This plate carries the electrics in the robot's base, about 3.5 kg. Datum: its centre on the top face, x right, y rearward.

- It rests on two ledges with inner edges at x ±190; M4 at (±202, ±80). Keep within x ±208.5, y ±217. The floor is 12 mm below the ledges' top.
- Fixed from above, M4: drives at x −80, y ±55, ±85, ±195; supply (42, 33), (122, 203); filter (170, 102), (170, 178); rail (60, −28), (184, −28).
- Circuit board, M3, 8 mm up: x 53 and 183 at y −190 and −110; x 118 at y −176 and −124.
- M4 earth points: x 146, 164, 182 at y 200; x −72 at y −104, 36, 176; (46, −82).

The drives' heat sinks face down at x −141, y 0 and ±140. Cooling air enters below the plate and leaves above it. Make 300 a year.

Everything is fitted from above and the floor is close beneath, so no loose nuts. Pressed-in hardware does it: 5.4 mm holes for M4 clinch nuts, 4.2 mm for the board's standoffs, 4 mm for earth studs.

Galvanised steel holds these and needs no paint, so the earth lugs meet bare zinc. The plate is flat, 2 mm thick and 416 × 424 mm, cut by laser in one operation.

Three 70 × 90 mm windows open the heat sinks to the air below. Three more, 86 × 110 mm, let it rise beside the drives. They leave 94 mm of metal across the weakest line. The electrics and the plate's own 2 kg make 54 N. With this spread over the 380 mm span, the moment is 54 × 380 / 8 = 2.6 N·m and the stress 41 MPa. A strip 43 mm wide stays between the two rows of windows for the drives' nuts and studs.

CAD program (FreeCAD, mm):

```python
"""Electrical tray."""

import FreeCAD as App
import Part
from FreeCAD import Vector


def grid(us, vs):
    return [(u, v) for u in us for v in vs]


def pair(half, middle=0):
    return (middle - half, middle + half)


def row(count, pitch, middle=0):
    return [middle + (k - (count - 1) / 2) * pitch for k in range(count)]


def shifted(points, du=0, dv=0):
    return [(u + du, v + dv) for u, v in points]


CLEAR = {3: 3.4, 4: 4.5, 5: 5.5, 6: 6.6, 8: 9, 12: 13}
CLINCH = {3: (4.2, 6.3, 1.5), 4: (5.4, 7.9, 2)}  # self-clinching nuts: hole, body and its height
PAN_HALF, PAN_SCREW_X = 208, 199
TRAY_SCREWS = grid(pair(PAN_SCREW_X + 3), pair(80))
TRAY_T, TRAY_L = 2, 424
DRIVE_X, DRIVE_Y = -141, {"z": -140, "x": 0, "y": 140}
DRIVE_SCREWS = [(61, -55), (61, 55)]
SUPPLY_AT, SUPPLY_SCREWS = (82, 118), [(-40, -85), (40, 85)]
FILTER_AT, FILTER_SCREWS = (170, 140), [(0, -38), (0, 38)]
DIN_AT, DIN_SCREWS = (122, -28), [(-62, 0), (62, 0)]
EARTH_STUDS = grid(row(3, -18, 164), [200])
DRIVE_STUDS, TERMINAL_STUD = shifted(grid([DRIVE_X], DRIVE_Y.values()), 69, 36), (46, -82)
IO_AT = (118, -150)
IO_SCREWS = grid(pair(65), pair(40)) + grid([0], pair(26))


def around(centres, points):
    return [p for centre in centres for p in shifted(points, *centre)]


def panel(u, v, r, points=((0, 0),)):
    """Rectangular plates of the tray's thickness with corner radius r."""
    plate = Part.makeBox(u, v, TRAY_T, Vector(-u / 2, -v / 2, -TRAY_T))
    plate = plate.makeFillet(r, [e for e in plate.Edges if e.BoundBox.ZLength > TRAY_T / 2])
    return [plate.translated(Vector(x, y, 0)) for x, y in points]


def drilled(d, points):
    return [Part.makeCylinder(d / 2, TRAY_T, Vector(x, y, -TRAY_T)) for x, y in points]


TRAY_NUTS = around(grid([DRIVE_X], DRIVE_Y.values()), DRIVE_SCREWS) + shifted(SUPPLY_SCREWS, *SUPPLY_AT) + shifted(FILTER_SCREWS, *FILTER_AT) + shifted(DIN_SCREWS, *DIN_AT)
TRAY_STUDS = [*EARTH_STUDS, *DRIVE_STUDS, TERMINAL_STUD]

part = panel(2 * PAN_HALF, TRAY_L, 3)[0]
cuts = drilled(CLEAR[4], TRAY_SCREWS)
cuts += drilled(CLINCH[4][0], TRAY_NUTS)
cuts += drilled(4, TRAY_STUDS)
cuts += drilled(CLINCH[3][0], shifted(IO_SCREWS, *IO_AT))
cuts += panel(70, 90, 8, grid([DRIVE_X], DRIVE_Y.values()))
cuts += panel(86, 110, 8, grid([-20], DRIVE_Y.values()))

result = part.cut(cuts)
Part.show(result)
```
